A seeder's head has two upright steel side plates, each 306 mm long and 6 mm thick. Design the ledge along the inside of each plate on which the cross members rest. Its top lies 5 mm above the plate's lower edge, and trays pass below, so nothing may hang under that edge.

Measure from the plate's trough end, on a line 10 mm in from its inner face. M5 screws come down at 18, 38, 173, 235 and 298 mm, and a 3 mm spring pin at 28 mm squares the frame. The heaviest load is a swing stop that presses down with 113 N, 24.5 mm in from the plate. The same part should serve left and right. Splashes are daily.

With 5 mm between the top and the plate's lower edge, a flat 5 mm strip fits exactly, and M5 threads get one diameter of depth. I make it 306 x 20 mm, which puts the screw line in its middle. It is laser-cut from mild steel, like the plate that it is welded to, and painted with it. The pin hole is smaller than the thickness, so it is drilled; the screw holes are drilled and tapped.

The long edge against the plate is cut back 3 mm in two places. This leaves three lands, each 20 mm long, for stitch welds from below. The welds are ground flush, so that no bead hangs under the plate's edge. Sixty millimetres of weld puts far less heat into the strip than a full 306 mm run. If one land took the whole stop load through a weld 3 mm deep, the weld would see 113 x 24.5 / 30 mm³ = 92 MPa.

All holes go straight through, so the strip turned over serves the other side.

CAD program (CadQuery, mm):

```python
"""Shelf. It meets its side plate on three short lands, which are stitch-welded from below.

The origin is in the middle of one face, with the trough end toward -X and the side plate toward +Y.
PLATE_X, BEAM_X, DECK_SCREW_XS and CUP_X count from a point 285 mm from the trough end.
"""

import cadquery as cq

PLATE_X = -132
PLATE_L = 306
SHELF_W, SHELF_T = 20, 5
STITCHES, STITCH_L, STITCH_GAP = 3, 20, 3
PIN_D = 3
BEAM_X = -257
TIE_SCREWS = (-10, 10)
DECK_SCREW_XS = (-112, -50)
CUP_X = 13
SHELF_SCREW_XS = (*(BEAM_X + x for x in TIE_SCREWS), *DECK_SCREW_XS, CUP_X)

step = (PLATE_L - STITCH_L) / (STITCHES - 1)
gaps = (
    cq.Workplane("XY")
    .center(0, SHELF_W / 2)
    .rarray(step, 1, STITCHES - 1, 1)
    .rect(step - STITCH_L, 2 * STITCH_GAP)
    .extrude(SHELF_T)
    .edges("|Z")
    .fillet(2)
)
shelf = (
    cq.Workplane("XY")
    .box(PLATE_L, SHELF_W, SHELF_T, centered=(True, True, False))
    .cut(gaps)
    .faces(">Z")
    .workplane(origin=(0, 0, 0))
    .pushPoints([(x - PLATE_X, 0) for x in SHELF_SCREW_XS])
    .hole(5)
    .faces(">Z")
    .workplane(origin=(0, 0, 0))
    .pushPoints([(BEAM_X - PLATE_X, 0)])
    .hole(PIN_D)
)

result = shelf
```
